- Carries a proximity switch that tells when a sliding mast stage is fully down.
- Datum: the lower front edge of a 40 mm square steel cross-tube, at a point level with the switch's screws. The switch hangs under the tab, ahead of the tube.
- The switch is 18 x 18 x 30 mm and weighs 25 g. Its two M3 screws pass through its 18 mm height. They stand 10 mm apart fore and aft, with their middle 22 mm ahead of the datum.
- The switch looks sideways: its sensing face is 22 mm from the screws, its other end 8 mm. The target stops 2 mm from that face.
- The stage's foot plate passes in front, and heat can bow it back to 37 mm ahead of the datum.
- Vibration, splashed mortar. 200 a year.

With a 25 g switch, strength isn't the question; the thread is. Plate of 4 mm gives M3 eight full turns, so no nut is needed where a spanner hardly reaches. S235 can be welded straight to the steel cross-tube.

The tab is a laser-cut rectangle, 44 x 28 mm, with 2 mm corners. It laps 12 mm under the tube for the weld and ends 32 mm ahead of the tube's front, which keeps 5 mm from the foot plate at its worst bow.

Sideways it covers the switch's far end but stops 2 mm short of the sensing face. The switch is therefore nearer to the moving target than the steel is.

The two threads are 10 mm apart, in line fore and aft.

The model, in CadQuery:

```python
"""Switch tab. Its origin is between the switch's screws, on the underside that the switch hangs from; its rear end laps under the cross-tube."""

import cadquery as cq

SIDES = (-1, 1)
TUBE = 40
POST_X = 130
POST_FRONT = POST_X - TUBE / 2
SWITCH_HOLE = 5
SWITCH_W = 18
SWITCH_NOSE, SWITCH_HEEL = 22, 8  # from the switch's screws to its sensing face and to its other end
SWITCH_TAB_T, SWITCH_TAB_LAP = 4, 12
HOME_SWITCH_X = 88

front, rear = -SWITCH_W / 2 - 1, POST_FRONT + SWITCH_TAB_LAP - HOME_SWITCH_X
tab = (
    cq.Workplane("XY", origin=(front, 2 - SWITCH_NOSE, 0))
    .box(rear - front, SWITCH_HEEL + SWITCH_NOSE - 2, SWITCH_TAB_T, centered=False)
    .edges("|Z")
    .fillet(2)
    .faces(">Z")
    .workplane(origin=(0, 0, 0))
    .pushPoints([(s * SWITCH_HOLE, 0) for s in SIDES])
    .hole(3)  # M3
)

result = tab
```
